Four of these posts hold the two side beams of a granite-based gantry stage 175 mm above the plate, and 240 are needed a year. Measured from the middle of the post's foot (x across, y along the beam), the granite offers bonded M10 sleeves (20 N m at most) at x ±25, y ±45 and 6 mm dowels at y ±90; the 100 mm wide beam comes down on top with six M10 x 100 screws at x ±34, y 0 and ±100, reaching 20 mm in, and one central 6 mm dowel; on the left side a cable shelf hangs on the outer face by M8 screws 162 mm up, at y -70 and 70 on the front post but -70 and -20 on the rear one. Running loads reach 850 N sideways (290 N from the motor across the beams, 560 N from the warm bridge pushing them apart), up to 388 mm above the granite, and a rare runaway brings 6.5 kN there, after which realignment is allowed.

The post sets the beam's height, so foot and top must be parallel and all four posts equal. I mill it from solid 6061, 100 x 240 x 175 mm, and grind the four as a set.

The granite screws sit in counterbores 95 mm deep. That leaves 80 mm of metal under the heads, and a 100 mm screw reaches 20 mm below the foot.

In the foot, one dowel has a reamed hole and the other a slot along y, so the second only aims the post. The top has six M10 threads 24 mm deep and one reamed hole.

Three M8 threads in the outer face serve both shelf patterns, so one shape fits all four places.

Four screws at 20 N m clamp with about 40 kN. The foot starts to open at 40 kN x 100/6 = 670 N m; running loads make 850 x 0.388 = 330 N m. A runaway's 2.5 kN m lifts the edge and puts about 15 kN on each far screw, which needs a test.

The part in build123d (millimetres):

```python
"""Riser."""

import math
from typing import NamedTuple
from build123d import *

LEFT, RIGHT = -1, 1
SIDES = (LEFT, RIGHT)
UP, DOWN = (0, 0, 1), (0, 0, -1)
ON_BASE = (Align.CENTER, Align.CENTER, Align.MIN)
HANGING = (Align.CENTER, Align.CENTER, Align.MAX)
PITCH = {3: 0.5, 4: 0.7, 5: 0.8, 6: 1, 8: 1.25, 10: 1.5, 16: 2}
CLEARANCE = {3: 3.4, 4: 4.5, 5: 5.5, 6: 6.6, 8: 9, 10: 11}
COUNTERBORE = {3: 6.5, 4: 8, 5: 10, 6: 11, 10: 18}
DOWEL_D, DOWEL_L = 6, 16  # ISO 2338 m6 in H7 holes
LEAD_IN = 0.5
SHOULDER = 2  # depth of the seats that align the rails
GRANITE_T = 110
GRANITE_Z = 45  # height on its levelling feet
TABLE_Z = GRANITE_Z + GRANITE_T
BEAM_W = 100
BEAM_L = 880
RISER_L, RISER_H = 240, 175
ANCHOR_GRID = [(x, y) for x in (-25, 25) for y in (-45, 45)]
RISER_DOWELS, RISER_DOWEL_ROOM = (-90, 90), 12  # in the foot: a hole, and a slot that only aims the riser
BEAM_SCREW_GRID = [(x, y) for x in (-34, 34) for y in (-100, 0, 100)]
FRAME_GRIP = 80  # metal under the heads of the M10 screws
DOWEL_SLOT_W, DOWEL_SLOT_L, DOWEL_SLOT_CORNER = DOWEL_D + 0.02, 12, 2.5  # for the dowel that only aims the riser
BEAM_Z = TABLE_Z + RISER_H
RAIL_SEAT = 110


class Rail(NamedTuple):
    """Catalogue sizes of a profile rail and its ball block, ISO 12090."""

    length: float
    width: float
    height: float
    waist: float
    screw: int
    hole: float
    head: float
    sink: float
    block_top: float
    block_gap: float
    block_w: float
    block_l: float
    capped_l: float
    holes_along: float
    holes_across: float


Y_RAIL = Rail(BEAM_L, 20, 17.5, 14.6, 5, 6, 9.5, 8.5, 30, 4.6, 44, 50.5, 77.5, 36, 32)
CARRIAGE_H = 51
CARRIAGE_LEVEL = RAIL_SEAT + Y_RAIL.block_top - SHOULDER  # underside, above the beam's foot
CARRIAGE_Z = BEAM_Z + CARRIAGE_LEVEL
CARRIAGE_TOP = CARRIAGE_Z + CARRIAGE_H
GUSSET_H = 15
MOTOR_D = 6
TRUNK_D = 6
ENCODER_D = 4
EARTH_D = 4
TOOL_LINE_D = 6  # the chain keeps a way free for the tool's cable and one for its air hose
Y_LINES = {
    "Y1 motor": (MOTOR_D, 34), "Y2 motor": (MOTOR_D, 26.5), "X motor": (MOTOR_D, 19), "earth": (EARTH_D, 11.5),
    "trunk": (TRUNK_D, -13), "Y2 encoder": (ENCODER_D, -20), "X encoder": (ENCODER_D, -26), "Y1 encoder": (ENCODER_D, -32),
}
Y_LANES = {**Y_LINES, "tool air": (TOOL_LINE_D, 4.5), "tool cable": (TOOL_LINE_D, -5)}


class Chain(NamedTuple):
    """An energy chain laid in a U: `curled` hinges make the half turn, `lying` links rest on the shelf."""

    name: str
    rise: float
    curled: int
    links: int
    lying: int
    height: float
    width: float
    cheek: float
    bar: float
    separator: float
    lanes: dict

    @property
    def angle(self):
        return 180 / self.curled

    @property
    def pitch(self):
        return self.rise * math.tan(math.radians(self.angle / 2))

    @property
    def lag(self):
        """How far the moving end's pin lies behind the fixed one."""
        return (self.links - self.curled + 1 - 2 * self.lying) * self.pitch

    @property
    def sole(self):
        return self.height / 2 + LINK_PLAY

    @property
    def end_l(self):
        return self.height / 2 + 33

    @property
    def screws(self):
        return [(self.height / 2 + 13, s * (self.width / 2 - 14)) for s in SIDES]


Y_CHAIN = Chain("Y", 240, 10, 19, 5, 40, 90, 3, 18, 0, Y_LANES)
LINK_PLAY = 0.2
DECK_T = 6
DECK_TOP = CARRIAGE_TOP + GUSSET_H + DECK_T
SHELF_T = 8
SHELF_TOP = DECK_TOP - Y_CHAIN.rise
SHELF_SCREW_LEVEL = 25
RISER_SIDE_HOLES = (-70, -20, 70)


class Holes(NamedTuple):
    """Like holes in one face: `way` points out of the face, `spots` are their mouths."""

    kind: str
    way: tuple
    spots: list
    size: float
    depth: float
    through: bool = True
    sink: float = 0
    pitch: float = 0


def tapped(way, spots, thread, depth, through=False, pitch=None):
    return Holes("tap", way, spots, thread, depth, through, pitch=pitch or PITCH[thread])


def cleared(way, spots, thread, depth, sink=0):
    return Holes("clear", way, spots, thread, depth, sink=sink)


def reamed(way, spots, depth, through=False):
    return Holes("ream", way, spots, DOWEL_D, depth, through)


def frame(origin, z=UP, x=None):
    """A place with the given z axis and, if it matters, x axis."""
    return Plane(origin, x_dir=x or ((0, 1, 0) if abs(Vector(z).X) > 0.5 else (1, 0, 0)), z_dir=z).location


def level(spots, z, x=0, y=0):
    return [(x + a, y + b, z) for a, b in spots]


RISER_HOLES = {
    "granite screws": cleared(UP, level(ANCHOR_GRID, RISER_H), 10, RISER_H, sink=RISER_H - FRAME_GRIP),
    "beam screws": tapped(UP, level(BEAM_SCREW_GRID, RISER_H), 10, 24),
    "dowel": reamed(UP, [(0, 0, RISER_H)], DOWEL_L / 2),
    "granite dowel": reamed(DOWN, [(0, RISER_DOWELS[0], 0)], RISER_DOWEL_ROOM),
    "shelf screws": tapped((-1, 0, 0), [(-BEAM_W / 2, y, SHELF_TOP - SHELF_T + SHELF_SCREW_LEVEL - TABLE_Z) for y in RISER_SIDE_HOLES], 8, 15),
}


def cut_holes(patterns):
    """Cuts hole patterns into the part that is being built. Blind holes are drilled past their thread or fit."""
    for holes in patterns.values():
        with Locations(*[frame(spot, holes.way) for spot in holes.spots]):
            diameter = CLEARANCE[holes.size] if holes.kind == "clear" else holes.size
            Cylinder(diameter / 2, holes.depth, align=HANGING, mode=Mode.SUBTRACT)
            if holes.sink:
                Cylinder(COUNTERBORE[holes.size] / 2, holes.sink, align=HANGING, mode=Mode.SUBTRACT)
            if holes.kind == "ream":
                Cone(diameter / 2, diameter / 2 + LEAD_IN, LEAD_IN, align=HANGING, mode=Mode.SUBTRACT)
            if not holes.through:
                core, depth = pilot(holes)
                Cylinder(core / 2, depth, align=HANGING, mode=Mode.SUBTRACT)


def pilot(holes):
    """Diameter and depth of the hole that is drilled before tapping or reaming."""
    if holes.kind == "tap":
        return round(holes.size - holes.pitch, 1), holes.depth + 3 * holes.pitch
    return holes.size - 0.2, holes.depth + 1


def cut_dowel_slot(x, y, depth):
    """Cuts a slot along y, with its lead-in, into the underside of the part that is being built."""
    with Locations((x, y, 0)):
        add(dowel_slot(depth), mode=Mode.SUBTRACT)


def dowel_slot(depth):
    with BuildPart() as slot:
        with BuildSketch():
            RectangleRounded(DOWEL_SLOT_W, DOWEL_SLOT_L, DOWEL_SLOT_CORNER)
        extrude(amount=depth)
        with BuildSketch():
            RectangleRounded(DOWEL_SLOT_W + 2 * LEAD_IN, DOWEL_SLOT_L + 2 * LEAD_IN, DOWEL_SLOT_CORNER + LEAD_IN)
        extrude(amount=LEAD_IN, taper=45)
    return slot.part


with BuildPart() as riser:
    Box(BEAM_W, RISER_L, RISER_H, align=ON_BASE)
    cut_dowel_slot(0, RISER_DOWELS[1], RISER_DOWEL_ROOM)
    cut_holes(RISER_HOLES)

result = riser.part
```
